A wound battery roll has a hollow core that must stay open for the life of the cell. If the cell overheats, gas from the bottom has to escape upward through it, and the inner turns must not collapse into it as the electrodes swell.

The core is 3.4 mm in bore and 55.5 long, lined with 0.1 mm plastic film that must not be cut. A film disc closes each end: the lower has a 2.2 mm hole, the upper a 2.6 mm hole. Your part drops in from above, is then shut in by the upper disc, and must not pass either hole. It stands in lithium electrolyte. The yearly need is 5 million.

A tube does both jobs: it props the core and leaves a channel. I curl it from 0.2 mm stainless 304 strip, which resists the electrolyte, and leave the seam open. That saves a weld, and the slit, 10° or about 0.27 mm wide, lets gas and liquid through the wall.

The outside is 3.1 mm, 0.15 a side in the core. The 2.7 bore gives 5.7 mm² for gas. At 55 long it has 0.5 of end play, so it never props the two discs apart.

The leading end is ground to a cone, from 3.1 to 2.9 over 1 mm, to guide it past the film lining. The strip's burr faces inward for the same reason. Even the 2.9 tip is wider than the 2.2 hole, and the 3.1 body is wider than the 2.6 one, so the pin stays in.

The part in CadQuery (millimetres):

```python
"""Centre pin. It slips into the core cone first, and is shut in between the two insulators."""

import cadquery as cq

PIN_D, PIN_T, PIN_L, PIN_TIP_D, PIN_CONE, PIN_SLIT = 3.1, 0.2, 55, 2.9, 1, 10  # the slit in degrees

r, tip = PIN_D / 2, PIN_TIP_D / 2
pin = (
    cq.Workplane("XZ")
    .polyline([(tip, 0), (r, PIN_CONE), (r, PIN_L), (r - PIN_T, PIN_L), (r - PIN_T, 0)])
    .close()
    .revolve(360 - PIN_SLIT, (0, 0, 0), (0, 1, 0))
)

result = pin
```
